A robot's spring balancer pulls on its cast aluminium arm through a spherical bearing, and this part is the pin that holds the bearing. From the arm's milled face inward there is a 50 mm bore, 40 mm deep, with an M16 thread in its floor. Outward, the bearing's centre lies at 25 mm; its inner ring has a 45 mm bore, is 32 mm wide and needs 1 mm of freedom each way along the pin. A 52 mm washer under the head of the M16 screw lies on the pin's outer end. The eye round the bearing begins 9 mm from the face, with a 60 mm hole. The pull of up to 21 kN swings with every stroke and must not work the pin loose in the soft arm. Sixty robots a year use one each.

The pin is a short cantilever: 21 kN at 25 mm is 525 N m at the arm's face. A 50 mm shank with a 17.5 mm hole takes that at 43 MPa, and the 45 mm seat carries 41 MPa at its root. Strength is ample. The concern is fretting in the aluminium and wear under the sliding ring.

So the shank is 0.06 mm oversize and pressed in, 39 mm deep, just short of the floor. A flange 76 mm wide and 5 mm thick leans on the arm's face and spreads the tilting load; it leaves 4 mm to the eye at its rim. From there it rises as a cone to the collar, which leaves 2 mm at the edge of the eye's hole, and 1 mm when the ring has slid fully inward.

A 52 mm collar ends 8 mm from the face and the seat ends at 42 mm. That gives the 32 mm ring its 1 mm each way. An M16 screw passes through the hole into the arm and clamps the washer on the pin's end, where it stops the ring.

The pin is turned from 42CrMo4 and hardened to 36 HRC. That is too soft under a sliding ring of hard bearing steel, so the 45 mm seat is induction-hardened to 55 HRC. Shank and seat are then ground.

CAD program (CadQuery, mm):

```python
"""Balancer pin."""

import cadquery as cq

LEAD = 1  # lead-in chamfer of seats
COLLAR_H = 9
BALANCER_PIVOT = dict(bore=50, wide=33, collar=52, pilot=40, screw=16)
PIN_FLANGE = (76, 5)
PIN_PRESS = 0.06
BALL_FLOAT = 1
BALL_BORE = 45
BALL_WIDE = 32
BALANCER_Z = -200
EAR_FACE = -225
CLEAR = {3: 3.4, 4: 4.5, 5: 5.5, 6: 6.6, 8: 9, 10: 11, 12: 13.5, 16: 17.5, 20: 22, 24: 26}


def turned(outline):
    """A solid of revolution about Z from (radius, z) corners."""
    return cq.Workplane("XZ").polyline(outline).close().revolve(360, (0, 0, 0), (0, 1, 0))


BALL_Z = BALANCER_Z - EAR_FACE


def balancer_pin_outline():
    p, (flange, thick) = BALANCER_PIVOT, PIN_FLANGE
    bore = CLEAR[p["screw"]] / 2
    shank = (p["bore"] + PIN_PRESS) / 2
    seat = BALL_BORE / 2 - 0.015
    collar = BALL_Z - BALL_WIDE / 2 - BALL_FLOAT
    top = COLLAR_H + p["wide"]
    return [
        (bore, 1 - p["pilot"]),
        (shank - LEAD, 1 - p["pilot"]),
        (shank, 1 + LEAD - p["pilot"]),
        (shank, 0),
        (flange / 2, 0),
        (flange / 2, thick),
        (p["collar"] / 2, collar),
        (seat, collar),
        (seat, top - LEAD),
        (seat - LEAD, top),
        (bore, top),
    ]


def make_balancer_pin():
    return turned(balancer_pin_outline())


result = make_balancer_pin()
```
